When the body of a tilting furnace is level, an inductive sensor on the base must see it, and the body needs a target for this on its rear wall. From the wall's outer face and the body's underside, the sensor's 18 mm face looks rearward from 4 mm inside the wall's plane, on an axis 40 mm below the underside; it reacts up to 8 mm, and a base beam stands 5 mm inside that plane from 70 mm down. The body turns about an axis 1,750 mm forward of the wall and 850 mm above the underside, its wall is free up to 355 mm, the target must also hold two M6 x 10 screws on its centre line, 103 mm below and 39 mm above the underside, and may be knocked with 500 N at its end. Output is 20 furnaces a year.

A flat bar welded to the wall and hanging below it puts steel before the sensor with no bracket or adjustment. It is S235, 40 x 12 mm, sawn to 376 mm: 218 mm lie on the wall for the weld and 158 mm hang free.

Its front face lies in the wall's plane, so the gap to the sensor is 4 mm and the beam is cleared by 5 mm. The width leaves 11 mm on each side of the sensor's face, enough for the errors of a large welded body.

The signal is sharp. The sensor sits 890 mm below the tilt axis, so as the body starts to rise the bar swings rearward, away from it; 4 mm more gap, the end of the range, comes after 4 / 890 rad, about 0.3°.

A knock of 500 N at the tip bends the bar with 79 N·m, or 82 MPa. The 12 mm also takes the M6 screws' full 10 mm of thread.

The part in OpenSCAD (millimetres):

```openscad
// Striker bar, drawn from its rear lower corner: x runs forward, z up.
// The wall's outer face lies at x = 12, the body's underside at z = 158.

$fn = 96;

// That corner's place on the body: from the wall's outer face, from one end of the body, from its underside.
STRIKER = [-12, 1135, -158];
STRIKER_W = 40;
STRIKER_L = 376;
STRIKER_SCREW_Z = [55, 197];
eps = 0.01;

// A hole along +x, open at both ends.
module bore(at, d, depth) {
    translate(at)
        rotate([0, 90, 0])
            translate([0, 0, -eps])
                cylinder(d = d, h = depth + 2 * eps);
}

difference() {
    cube([-STRIKER.x, STRIKER_W, STRIKER_L]);
    for (z = STRIKER_SCREW_Z)
        bore([0, STRIKER_W / 2, z], 6, -STRIKER.x);
}
```
